Each drive wheel of our robot moves up and down with its gearmotor. This part joins the gearmotor to two linear bushings on upright rods. Heights are from the axle; distances inward and outward are from the gearhead's outer face.

- Gearhead: 34 mm pilot on the axle, four M6 screws on a 94 mm circle centred 13 mm higher.
- Rods: 28 mm inward, 62 mm before and behind the axle.
- Bushings: body 28 mm, flange 37 mm square and 6 mm thick, four M4 screws on a 38 mm circle. Springs press on the flange tops, 125 mm up.
- Wheel hub: begins 8 mm outward.
- Floor plate: 25 to 33 mm up, with an opening 158 mm long. The part travels 10 mm down and 8 mm up through it.

The tyre, 34 mm outward, carries 150 N and can be shoved sideways with 105 N at the floor, 75 mm below the axle. Yearly need: 400.

The gearhead needs an upright face and the bushings a level one, so an angle bent once from 6 mm steel holds both. It is laser-cut, bent, drilled, tapped and powder-coated.

The upright face lies on the gearhead and leaves 2 mm to the wheel hub. It tapers from 168 mm wide at the top to 88 mm at the foot. Where it passes the floor plate it is at most 139 mm wide, inside the 158 mm opening.

The level top is 119 mm above the axle, so the 6 mm flanges end at the springs' 125 mm. It reaches 48 mm inward, just past the flanges. The 28.5 mm bores leave play, so the bushings can settle on their rods before their M4 screws are tightened.

A sideways shove adds to the wheel's load: 105 x 0.188 + 150 x 0.062 = 29 N m. Through the bores, 111 mm of sheet remain, and the stress is 44 MPa.

The model, in FreeCAD:

```python
"""Motor bracket."""

import math
import FreeCAD as App
import Part
from FreeCAD import Vector

CLEAR = {3: 3.4, 4: 4.5, 5: 5.5, 6: 6.6, 8: 9}  # clearance holes
GEAR_OFFSET = 13
GEAR_PCD = 94
GEAR_PILOT = 34
GEAR_FACE = 196
MOUNT_T, MOUNT_R, MOUNT_W, MOUNT_HEEL, MOUNT_DROP, MOUNT_KNEE, MOUNT_RISE, MOUNT_REACH = 6, 6, 168, 88, 30, 84, 119, 48  # the motor bracket: drop, knee and rise from the axle, reach from the gearhead's outer face
ROD_X = 168
ROD_Y = 62
BUSH_D = 28
BUSH_PCD = 38


def sin(degrees):
    return math.sin(math.radians(degrees))


def cos(degrees):
    return math.cos(math.radians(degrees))


def grid(size, centre=(0, 0)):
    """The corners of a rectangle of holes."""
    return sorted({(centre[0] + i * size[0] / 2, centre[1] + j * size[1] / 2) for i in (-1, 1) for j in (-1, 1)})


def circle_of(pcd, count, start=45):
    """Holes on a pitch circle."""
    return [(pcd / 2 * cos(start + k * 360 / count), pcd / 2 * sin(start + k * 360 / count)) for k in range(count)]


def bend_radius(t):
    """The inside radius of a bend in sheet t thick."""
    return t if t < 5 else 1.25 * t


def folded(reach, drop, rise, t, y):
    """The section of the bent sheet, in the plane at y."""
    inner = bend_radius(t)
    outer = inner + t
    x, z = -inner, rise - outer  # the centre of the bend

    def on_bend(radius, angle):
        return Vector(x + radius * cos(angle), y, z + radius * sin(angle))

    inside = Part.Arc(on_bend(inner, 0), on_bend(inner, 45), on_bend(inner, 90)).toShape()
    end = Part.makePolygon([on_bend(inner, 90), Vector(-reach, y, rise - t), Vector(-reach, y, rise), on_bend(outer, 90)])
    outside = Part.Arc(on_bend(outer, 90), on_bend(outer, 45), on_bend(outer, 0)).toShape()
    foot = Part.makePolygon([on_bend(outer, 0), Vector(t, y, -drop), Vector(0, y, -drop), on_bend(inner, 0)])
    return Part.Face(Part.Wire([inside] + end.Edges + [outside] + foot.Edges))


GEAR_HOLES = [(y, z + GEAR_OFFSET) for y, z in circle_of(GEAR_PCD, 4)]
MOUNT_BORE, MOUNT_BUSHES = BUSH_D + 0.5, grid((0, 2 * ROD_Y), (ROD_X - GEAR_FACE, 0))  # the bushings are tightened on their rods
MOUNT_TAPS = [(x + u, y + v) for x, y in MOUNT_BUSHES for u, v in circle_of(BUSH_PCD, 4)]


def mount_web(top):
    """The outline of the motor bracket's web about the axle, up to the height top."""
    half = [(MOUNT_HEEL / 2, -MOUNT_DROP), (MOUNT_W / 2, MOUNT_KNEE), (MOUNT_W / 2, top)]
    points = [Vector(-MOUNT_W, y, z) for y, z in half + [(-y, z) for y, z in reversed(half)]]
    return Part.Face(Part.makePolygon(points + points[:1]))


section = folded(MOUNT_REACH, MOUNT_DROP, MOUNT_RISE, MOUNT_T, -MOUNT_W)
web = mount_web(2 * MOUNT_RISE)
part = section.extrude(Vector(0, 2 * MOUNT_W, 0)).common(web.extrude(Vector(2 * MOUNT_W, 0, 0)))
part = part.removeSplitter()

# the corners of the sheet are the edges as long as it is thick
corners = [e for e in part.Edges if abs(e.Length - MOUNT_T) < 1e-4]
part = part.makeFillet(MOUNT_R, corners)

# the gearhead's pilot and screw holes
holes = [Part.makeCylinder(GEAR_PILOT / 2 + 0.1, 3 * MOUNT_T, Vector(-MOUNT_T, 0, 0), Vector(1, 0, 0))]
for y, z in GEAR_HOLES:
    holes.append(Part.makeCylinder(CLEAR[6] / 2, 3 * MOUNT_T, Vector(-MOUNT_T, y, z), Vector(1, 0, 0)))

# the bushings' bores and screw holes
for x, y in MOUNT_BUSHES:
    holes.append(Part.makeCylinder(MOUNT_BORE / 2, 3 * MOUNT_T, Vector(x, y, MOUNT_RISE - 2 * MOUNT_T)))
for x, y in MOUNT_TAPS:
    holes.append(Part.makeCylinder(2, 3 * MOUNT_T, Vector(x, y, MOUNT_RISE - 2 * MOUNT_T)))

result = part.cut(holes)
Part.show(result)
```
